Four of these seats, 600 a year, join the swivel castors of a low warehouse vehicle to its welded steel frame. Taking the swivel axis and the top of the castor's plate as datum, the plate is 90 square with four M8 bolts on a 70 square, the frame's floor plate lies 67 below, and the turning wheel sweeps a radius of 66. A 30 square post stands on the seat, centred 35 toward the vehicle's side, a bumper bar lies 58 away toward its end and must find a firm stop there, and at the front an electronics shelf needs two M4 threads 58 inboard, 40 apart. One castor may carry 1.4 kN and push from any direction; the air is dry, and one design should serve all four corners.

The castor needs a flat seat 67 above the floor plate, held against pushes from every side. I cut it from 5 mm S235 and bend down two legs on the inner sides, at right angles, so that each braces the other. No forming tool is needed.

The legs' inner faces lie 75 from the swivel axis, which leaves 9 to the sweeping wheel. Each leg is 121 long and stands on the floor plate, where it is welded. The legs end 56 from the axis, so the bumper bar meets a leg's end after 2 of give.

The corner between the legs stays open, so both bends can be made from one flat blank. Four 9 mm holes take the castor's M8 bolts. The shape is symmetrical about its diagonal, with a pair of M4 threads beside each bend. So one piece, turned, fits every corner and always offers the shelf its two threads. Those threads are made after bending, as they lie close to the bends.

The part in build123d (millimetres):

```python
"""Pedestal. The castor's seat, with a leg down each of its two inner sides."""

from build123d import *

BOTH = (-1, 1)
CLEAR = {2: 2.4, 3: 3.4, 4: 4.5, 5: 5.5, 6: 6.6, 8: 9, 10: 11}  # clearance holes
SHEET = 2  # shell, panels and brackets
BEND_R = 2
LENGTH = 800
SKIRT_Z = 28
BUMPER_BAR, BUMPER_GAP = (310, 20, 30), 2  # behind the wall; it passes the frame by this gap as the shell is lowered
FRAME_END = LENGTH / 2 - SHEET - BUMPER_BAR[1] - BUMPER_GAP
FLOOR_T = 5
FLOOR_Z = SKIRT_Z + FLOOR_T
PEDESTAL_T, PEDESTAL_R, PEDESTAL_IN = 5, 5, 80
PEDESTAL_TAPS = (-58, 20)
CASTOR_Y = 320
CASTOR_H = 100
CASTOR_HOLES = 70
PEDESTAL_OUT = FRAME_END - CASTOR_Y


def bent_section(middle_line, t=SHEET, r=BEND_R):
    with BuildSketch() as section:
        with BuildLine():
            FilletPolyline(*middle_line, radius=r + t / 2)
        trace(line_width=t)
    return section.sketch


PEDESTAL_HOLES = [p for j in BOTH for p in ((PEDESTAL_TAPS[0], j * PEDESTAL_TAPS[1]), (j * PEDESTAL_TAPS[1], PEDESTAL_TAPS[0]))]

bend = PEDESTAL_R + PEDESTAL_T - PEDESTAL_IN
start, leg = bend + PEDESTAL_T, PEDESTAL_T / 2 - PEDESTAL_IN
section = bent_section([(leg, FLOOR_Z - CASTOR_H), (leg, PEDESTAL_T / 2), (start, PEDESTAL_T / 2)], PEDESTAL_T, PEDESTAL_R)
with BuildPart() as pedestal:
    with BuildSketch() as top:
        Polygon((start, start), (PEDESTAL_OUT, start), (PEDESTAL_OUT, PEDESTAL_OUT), (start, PEDESTAL_OUT), align=None)
        fillet(top.vertices().sort_by(Axis((0, 0, 0), (1, 1, 0)))[-1], 10)
    extrude(amount=PEDESTAL_T)
    extrude(Plane.XZ.offset(-start) * section, amount=PEDESTAL_OUT - start, dir=(0, 1, 0))
    extrude(Plane.YZ.offset(start) * section, amount=PEDESTAL_OUT - start, dir=(1, 0, 0))
    with GridLocations(CASTOR_HOLES, CASTOR_HOLES, 2, 2):
        Hole(CLEAR[8] / 2)
    with Locations(*PEDESTAL_HOLES):
        Hole(4 / 2)

result = pedestal.part
```
